Inside the dry but sometimes dewy tank of a 12 kV breaker, a wound ring core of about 2 kg must be insulated, held against the shocks of switching and hung under the hood round a bushing. With the datum on the ring's axis at the hood's underside, the wound core measures 74 mm inside, 114 mm outside and 50 mm high; two M6 studs, 70 mm long, each with a weld flange 7.5 mm across and 1 mm high, hang from the hood at (47, 47) and (−47, −47) mm, the hood's side wall, which meets its top in a bend of 8 mm inner radius, stands 66 mm from the axis and a row of cable ties 68 mm away on the opposite side, toward which two leads of 3.7 mm come out. The bushing, up to 54 mm across, has to be pushed through from above, upright in one transformer and leaning 12° in the other two, and 4,500 bodies are needed a year.

Epoxy is gelled under pressure round the wound core, so it fills the gaps between the turns, keeps dew out and locks the core against shock in one step. It covers the core by 3 mm on every side, which makes a ring 120 mm across, 56 mm high, with a 68 mm bore.

The ring's upper edge has a 2 mm chamfer: left sharp, 60 mm from the axis, it would run 0.2 mm into the hood's bend, which begins at 58 mm. Cured epoxy would hold fast to a mould with straight walls, so bore, rim, ears and stud holes have 0.5° of draft each way from mid-height, which widens the bore to 68.5 mm at its ends and, with the chamfer, leaves at least 2.6 mm of cover.

The leaning bushing tests the bore at its ends: of their 68.5 mm it needs 54 / cos 12° + 56 × tan 12° = 67.1 mm. With that bore and draft, a body more than about 63 mm high would no longer let it through.

Two ears on a diagonal take the studs. They reach only 57 mm toward the hood's side, just short of the bend at 58 mm; an ear pointing straight at it would reach 76 mm, past the wall itself. Their holes, 8 mm at mid-height, give an M6 stud 1 mm of play all round. At the top, the draft alone would give its weld flange only 0.5 mm, which is too little for two welded studs, so each hole is 10 mm wide over its top 1.5 mm, which gives the flange 1.25 mm. The height leaves enough thread for washer and nut.

Both leads come out at mid-height, one above the other, 4 mm from middle to middle. An 8 mm hole for the pair would stand open to the winding and let dew in, and no slide in the mould could keep it open, since the leads take up 7.4 mm of it. Instead, two jaws in the mould's wall grip the leads, 3.7 mm each, from either side, and the resin closes round them.

The part in CadQuery (millimetres):

```python
"""CT body. Origin on the ring's axis, on its underside; the hood lies on top, at z = 56, and its side wall toward +x."""

from math import hypot
import cadquery as cq

CT_BORE, CT_D, CT_H, CT_EAR = 68, 120, 56, 47  # bore, outside, height; the ears' holes lie so far from the axis in x and in y
CT_COVER = 3
LEAN = 0.00873 * CT_H / 2  # 0.5 degrees of draft, from mid-height to either end
RIM_CHAMFER = 2  # clears the bend between the hood's top and its side wall
FLANGE_W, FLANGE_DEEP = 10, 1.5  # top of each stud hole, for the stud's weld flange
LEAD_D, LEAD_PITCH = 3.7, 4


def ct_ring(inset):
    """The transformer's ring, less so much all round."""
    bore, rim = CT_BORE / 2 + inset, CT_D / 2 - inset
    return cq.Workplane("XY", origin=(0, 0, inset)).circle(rim).circle(bore).extrude(CT_H - 2 * inset)


def drafted(d, lean):
    """A round block as high as the body, d across at mid-height; its radius grows by the lean toward both ends."""
    end = d / 2 + lean
    half = [(0, 0), (end, 0), (d / 2, CT_H / 2), (end, CT_H), (0, CT_H)]
    return cq.Workplane("XZ").polyline(half).close().revolve(360, (0, 0, 0), (0, 1, 0))


ears = [(CT_EAR, CT_EAR), (-CT_EAR, -CT_EAR)]
span = 2 * hypot(CT_EAR, CT_EAR) + 20
arm = (
    cq.Workplane("XY")
    .slot2D(span - 2 * LEAN, 20 - 2 * LEAN, 45)
    .workplane(offset=CT_H / 2)
    .slot2D(span, 20, 45)
    .workplane(offset=CT_H / 2)
    .slot2D(span - 2 * LEAN, 20 - 2 * LEAN, 45)
    .loft(ruled=True)
)
flange_room = cq.Solid.makeCone(FLANGE_W / 2, FLANGE_W / 2 + 0.1, FLANGE_DEEP, cq.Vector(0, 0, CT_H - FLANGE_DEEP))
stud_hole = drafted(8, LEAN).union(flange_room)
# The leads fill these two passages: the resin is cast round them
leads = (
    cq.Workplane("YZ", origin=(-CT_D / 2 - 1, 0, CT_H / 2))
    .pushPoints([(0, -LEAD_PITCH / 2), (0, LEAD_PITCH / 2)])
    .circle(LEAD_D / 2)
    .extrude(6)
)

body = (
    drafted(CT_D, -LEAN)
    .faces(">Z")
    .edges()
    .chamfer(RIM_CHAMFER)
    .union(arm)
    .cut(drafted(CT_BORE, LEAN))
    .cut(stud_hole.translate((*ears[0], 0)))
    .cut(stud_hole.translate((*ears[1], 0)))
    .cut(ct_ring(CT_COVER))
    .cut(leads)
)

result = body
```
